Your part is the lever of a pneumatic clamp that holds the tail of a body pressing. Datum: the clamp's shaft, x toward the finger, y away from the sheet.

The shaft's end is a 22 mm square, 19.5 mm long, with its sides along x and y when closed. A separate cap grips it from the corner at (-11, -11), drawn up by two M8 screws 48 mm apart that run along the square's diagonal. The finger presses at x = 175 on a sheet whose middle lies at y = -50. That leaves 31 mm between the sheet's middle and the arm's seat. Finger, shims and half the sheet add up to 31.5 mm, and the extra 0.5 mm springs the clamp to its force as it locks. The finger is held by M8 screws at x = 167.5 and 197.5, with 6 mm dowels at 152.5 and 182.5, all along y.

Force at the finger: 1,500 N. The arm opens by 105° each cycle. Four a year.

The lever has to carry 1,500 N × 0.175 m = 263 N m into a square without play. A closed square hole would need clearance, so the arm has a vee that fits two sides of the square, and the cap pulls it tight.

It is cut by laser from 20 mm plate, 0.5 mm wider than the shaft's end is long. The vee and the finger's seat are then milled on edge. S355 suits the M8 threads and the pressure at the square.

The seat is at y = -19, which follows from the sheet and the finger. The arm is 25 mm deep there and rises to y = 46 over the shaft, so about 35 mm of steel stand above the square. Even if that section took the whole moment, it would see less than 70 MPa. A 40 mm radius eases the change between the two depths.

CAD program (build123d, mm):

```python
"""Long arm."""

import math
from collections import namedtuple
from build123d import *

PLATE = 20                                              # thickness of the arm
PITCH = {4: 0.7, 5: 0.8, 6: 1, 8: 1.25, 10: 1.5, 12: 1.75, 16: 2}
CLEARANCE = {5: 5.5, 6: 6.6, 8: 9, 10: 11, 12: 13.5, 16: 17.5}
TAP_DRILL = {5: 4.2, 6: 5, 8: 6.8, 10: 8.5, 12: 10.2, 16: 14}
DRILL_ANGLE = 140
TIGHT = 0.02                                            # the arm's dowel holes are reamed so much smaller than the finger's, and keep the dowels
Pattern = namedtuple("Pattern", "thread screws dowel dowels")
BLOCK = Pattern(8, [(-7.5, 0), (22.5, 0)], 6, [(-22.5, 0), (7.5, 0)])   # standard arm shim 65 x 16
SHEET = 2
SHIM = 5
BLOCK_HIGH = 25
SEAT = SHEET / 2 + BLOCK_HIGH + SHIM
ARM_DEEP = 25
ARM_TIP = 35
LONG_REACH = 175
STRAIGHT_DROP = 50
Clamp = namedtuple("Clamp", "bore half front back top joint bottom rod_x crank eye rod square journal bearing piston cap_screw")
C63 = Clamp(63, 28, 24, -72, 54, -130, -260, -26, 32, 9, 18, 22, 28, (35, 14), (77, 47), 8)
STRAIGHT_SEAT = SEAT - STRAIGHT_DROP
X, Y, Z = Vector(1, 0, 0), Vector(0, 1, 0), Vector(0, 0, 1)
UP, DOWN = (Align.CENTER, Align.CENTER, Align.MIN), (Align.CENTER, Align.CENTER, Align.MAX)
CUT = Mode.SUBTRACT


class Frame:
    """An origin and three axes, right-handed or mirrored."""

    def __init__(self, origin=(0, 0, 0), x=X, y=Y, z=Z):
        self.origin, self.x, self.y, self.z = Vector(origin), x, y, z

    def way(self, v):
        a, b, c = v
        return self.x * a + self.y * b + self.z * c

    def local(self, v):
        return Vector(v.dot(self.x), v.dot(self.y), v.dot(self.z))

    def at(self, point):
        return self.origin + self.way(point)

    def sub(self, origin=(0, 0, 0), x=X, y=Y, z=Z):
        return Frame(self.at(origin), self.way(x), self.way(y), self.way(z))

    def face(self, origin, out, across):
        """A joint face: z points out of the tapped piece toward the screw heads."""
        return self.sub(origin, across, out.cross(across), out)

    def location(self, even):
        """A piece that is symmetric in z or y serves both hands: it is turned over."""
        return Location(Plane(self.origin, self.x, self.z if self.right_handed() or even == "y" else -self.z))

    def right_handed(self):
        return self.x.cross(self.y).dot(self.z) > 0

    def unmirrored(self):
        return Frame(self.origin, self.x, self.z.cross(self.x), self.z)

    def flat(self, point=(0, 0, 0)):
        return tuple(self.at(point))[:2]


def outline(corners):
    """A face through corners (x, y) or (x, y, radius)."""
    points = [c[:2] for c in corners]
    anticlockwise = sum(a[0] * b[1] - b[0] * a[1] for a, b in zip(points, points[1:] + points[:1])) > 0
    with BuildSketch(mode=Mode.PRIVATE) as sketch:
        Polygon(*(points if anticlockwise else points[::-1]), align=None)
        for x, y, radius in (c for c in corners if len(c) == 3):
            fillet(sketch.vertices().sort_by_distance((x, y, 0))[0], radius)
    return sketch.sketch


def plate(corners, thick=PLATE, mode=Mode.ADD):
    """A plate that lies evenly about z = 0."""
    extrude(outline(corners), amount=thick / 2, dir=Z, both=True, mode=mode)


def round_bar(spots, way, d, length, mode=Mode.ADD):
    with Locations(*[Plane(p, z_dir=way) for p in spots]):
        Cylinder(d / 2, length, align=UP, mode=mode)


def drill(spots, out, d, depth):
    """Blind holes that end in the drill's point."""
    with Locations(*[Plane(Vector(p) - out * depth, z_dir=out) for p in spots]):
        Cylinder(d / 2, depth, align=UP, mode=CUT)
        Cone(0, d / 2, d / 2 / math.tan(math.radians(DRILL_ANGLE / 2)), align=DOWN, mode=CUT)


def drilled_depth(thread, depth):
    return depth + 2 * PITCH[thread] + 1


def tap(spots, out, thread, depth):
    drill(spots, out, TAP_DRILL[thread], drilled_depth(thread, depth))
    round_bar(spots, -out, thread, depth, CUT)


def spots(face, points):
    return [face.at((x, y, 0)) for x, y in points]


def open_holes(pattern, face, depth):
    round_bar(spots(face, pattern.screws), -face.z, CLEARANCE[pattern.thread], depth, CUT)
    round_bar(spots(face, pattern.dowels), -face.z, pattern.dowel - TIGHT, depth, CUT)


OWN = Frame()
DIAGONAL, HUB_OUT = Vector(1, -1, 0).normalized(), Vector(-1, -1, 0).normalized()     # the hub is split across the square's corners


def hub_sizes(c):
    """Half the square, corner of the hub, half the pitch of the cap screws, depth of the cap's ears and of its crown."""
    return c.square / 2, *{50: (19, 19.5, 13, 22), 63: (23, 24, 18, 25), 80: (29, 30, 28, 40)}[c.bore]


c = C63
reach = LONG_REACH
seat = STRAIGHT_SEAT
back = [(0, 46, 10), (28, 46, 15), (110, STRAIGHT_SEAT + ARM_DEEP, 40)]

s, h, screw, *_ = hub_sizes(c)
tip = reach + ARM_TIP
with BuildPart() as part:
    plate([(h, -h), (s, -s), (s, s), (-s, s), (-h, h), *back, (tip, seat + ARM_DEEP, 4), (tip, seat), (h + abs(seat + h), seat)])
    tap([DIAGONAL * screw, DIAGONAL * -screw], HUB_OUT, c.cap_screw, 2 * c.cap_screw + 5)
    open_holes(BLOCK, OWN.face((reach, seat + ARM_DEEP, 0), Y, X), ARM_DEEP)

result = part.part
```
